- Job: keep dust and splashing water out between a robot joint's housing and its removable cap.
- Datum: the centre of the housing's rim, in the rim's own plane.
- Rim: the oblique cut of a round barrel 116 mm across, at 22° to its cross-section. It is an ellipse of 125.1 × 116 mm outside, with a wall of about 3 mm. It is cast and coated, not machined.
- Cap: a flat ledge parallel to the rim, 2 mm away when closed. Across the short axis the ledge runs from 55.8 to 58.2 mm from the centre, where the cap's skirt begins. Along the long axis it lies 0.8 mm toward the rim's higher end: from 60.7 to 63.6 mm there, and from 59.5 to 62.0 mm at the lower end.
- The cap has only four small screws, and is opened for service.
- No motion; workshop air, some oil.
- Yearly need: 9,000.

An unmachined rim and four small screws call for something that yields easily. Solid rubber would need a groove and far more force, so I take closed-cell foam, which doesn't soak up water. It has to be of nitrile rubber, as the common EPDM foam swells in oil.

The sheet is 3 mm thick. In the 2 mm gap it is squeezed by a third, and it still presses where the casting is a few tenths low.

The outline is a flat elliptical ring: 115.6 mm across the short axis outside and 109.4 mm inside, both stretched by 1 / cos 22° along the long axis. Across the short axis, that keeps it 0.2 mm inside the rim's edge and 0.4 mm clear of the skirt, and puts 2 mm of its width under the cap's ledge. At the rim's higher end about 1.7 mm lies under the ledge. At the lower end the skirt pushes the foam's upper edge in by 0.4 mm, and the foam yields to that. A plain flat shape can be die-cut from sheet, and a worn one is replaced in seconds.

CAD program (OpenSCAD, mm):

```openscad
// Large cap gasket.

$fn = 240;

GASKET_T = 3;

d = 116;
slope = 22;
r = d / 2;

module ellipse(radius) {
    scale([1 / cos(slope), 1]) circle(radius);
}

linear_extrude(GASKET_T)
    difference() {
        ellipse(r - 0.2);
        ellipse(r - 3.3);
    }
```
